- Upper floor of a portable control box. It carries four pressure units, about 0.4 kg in all, and a circuit board. 10 a year.
- Datum: centre of the box, x along it, y across. The inside reaches x ±122 and y ±72 mm.
- It rests on five posts with M3 threads at (−60, 64), (60, 64), (−20, −39), (116, −30) and (116, 14).
- The units are 36 × 32 mm, centred at y 54 and x −90, −30, 30 and 90. Each takes two M3 screws from below, 12 mm either side of its centre.
- The board, 120 × 70 mm, is centred at (48, −11). Its four standoffs, with 4.2 mm shanks, are 110 × 60 mm apart.
- Keep clear: x below −15 for y −32 to 38 (air fittings); y below −51 (battery); 8 mm along the right wall between and above the two posts there (wires).
- A fan below must draw warm air from under the board.

All the fixings lie in one plane, so a flat plate does the job. I laser-cut it from 2 mm 5052 aluminium sheet and tumble it to take off the burrs. The sheet is stiff enough for half a kilogram on five posts, and the standoffs can be clinched into it. Ten plates need no tooling.

The outline follows what rises past it. A 31 mm strip at the rear carries the units. From x −14 to 110 the plate widens to carry the board, which leaves the air fittings open on the left. Its front edge at y −47 clears the battery by 4 mm. On the right, two small tabs reach the posts, and the edge beside them stands 12 mm from the wall for the wires.

An 84 × 60 mm window under the board lets the fan draw its heat down. Strips at least 16 mm wide remain round it for the standoffs. M3 holes are 3.4 mm, standoff holes 4.2 mm. Outer corners are rounded to 3 mm, so they don't cut the wires.

CAD program (FreeCAD, mm):

```python
"""Deck."""

import FreeCAD as App
import Part
from FreeCAD import Vector

CLEAR_M3 = 3.4
DECK_T = 2
DECK_SCREWS = [(-60, 64), (60, 64), (-20, -39), (116, -30), (116, 14)]
UNIT_XS = (-90, -30, 30, 90)
UNIT_Y = 54
UNIT_SCREW = 12
BOARD_AT = (48, -11)
BOARD_HOLES = (110, 60)
BOARD_SCREWS = [(BOARD_AT[0] + x * BOARD_HOLES[0] / 2, BOARD_AT[1] + y * BOARD_HOLES[1] / 2) for x in (-1, 1) for y in (-1, 1)]
UNIT_SCREWS = [(x + side * UNIT_SCREW, UNIT_Y) for x in UNIT_XS for side in (-1, 1)]


def round_corners(plate, radius):
    """Fillet the upright edges of a plate."""
    return plate.makeFillet(radius, [e for e in plate.Edges if e.BoundBox.ZLength > DECK_T / 2])


outline = [(-110, 70), (-110, 39), (-14, 39), (-14, -33), (-26, -33), (-26, -47), (110, -47), (110, -36), (121, -36), (121, -24), (110, -24), (110, 8), (121, 8), (121, 20), (110, 20), (110, 70)]
wire = Part.makePolygon([Vector(x, y, 0) for x, y in outline + outline[:1]])
deck = round_corners(Part.Face(wire).extrude(Vector(0, 0, DECK_T)), 3)

cuts = [Part.makeCylinder(CLEAR_M3 / 2, DECK_T + 2, Vector(x, y, -1)) for x, y in DECK_SCREWS + UNIT_SCREWS]
cuts += [Part.makeCylinder(2.1, DECK_T + 2, Vector(x, y, -1)) for x, y in BOARD_SCREWS]  # for M3 clinch standoffs
window = Part.makeBox(84, 60, DECK_T + 2, Vector(52 - 84 / 2, -60 / 2, -1))
cuts.append(round_corners(window, 10))  # the fan draws the board's heat through here

result = deck.cut(cuts)
Part.show(result)
```
